Clothes weighing up to 150 N will lie on this part, the floor of a wide drawer. The drawer's four walls stand 768 mm apart from side to side and 330 mm from front to rear. All four have a groove 6 mm deep round the inside, and its width will be cut to suit the floor you choose. The walls are as thin as 13 mm, so the grooves can't go deeper.

The walls are glued up round the floor, which also has to keep the box square. A batten 60 mm wide will be glued underneath at mid-width, from front to rear.

The room is heated, so the air is dry in winter and damp in summer. Fabric must not snag. Each chest has four such drawers: 8,000 a year.

Plywood suits a floor that is held on all four sides: its crossed plies barely move with humidity, where a solid board would split or push the walls apart.

Thickness follows from the short span. Spread over the floor, 150 N is 0.00059 N/mm². A strip spanning 330 mm then carries 8 Nmm per mm of width, and at 6 mm thick the stress is 1.3 MPa. Sag matters more than strength over so wide a floor, and the batten reduces it.

The sheet is 778 × 340 mm. It enters each groove by 5 mm and leaves 1 mm at the bottom, so the wall joints close before the floor jams. That play also lets the box rack by up to 3 mm from front to rear, so the floor can't square it during gluing: the box must be clamped with its diagonals equal. Once glued into all four grooves, a plain sawn rectangle keeps it square. Varnish seals the upper face and keeps it smooth for clothes. The underside and edges stay bare, so that glue grips in the grooves and on the batten.

The part in CadQuery (millimetres):

```python
"""Wide drawer bottom."""

import cadquery as cq

CASE_W = 950
POST_W = 62
WIDE_W = CASE_W - 2 * POST_W
ROOM = 1
SLIDE_L = 350
SLIDE_DEEP = 13  # as fitted: the 12.7 slide floats to 13.2, and must never be squeezed
SLIDE_SET_BACK = 3  # behind the drawer's face, so that the slide's own stop ends the stroke
WALL_T = 16
END_T = 13
BOTTOM_T = 6
BOTTOM_GROOVE = 6
BOX_L = SLIDE_L + 2 * SLIDE_SET_BACK
BOX_IN = BOX_L - 2 * END_T
packing = 0  # how far its bearers stand into the opening
box_w = WIDE_W - 2 * (packing + SLIDE_DEEP)

lap = 2 * (BOTTOM_GROOVE - ROOM)
result = cq.Workplane("XY").box(
    box_w - 2 * WALL_T + lap, BOX_IN + lap, BOTTOM_T, centered=(True, True, False)
)
```
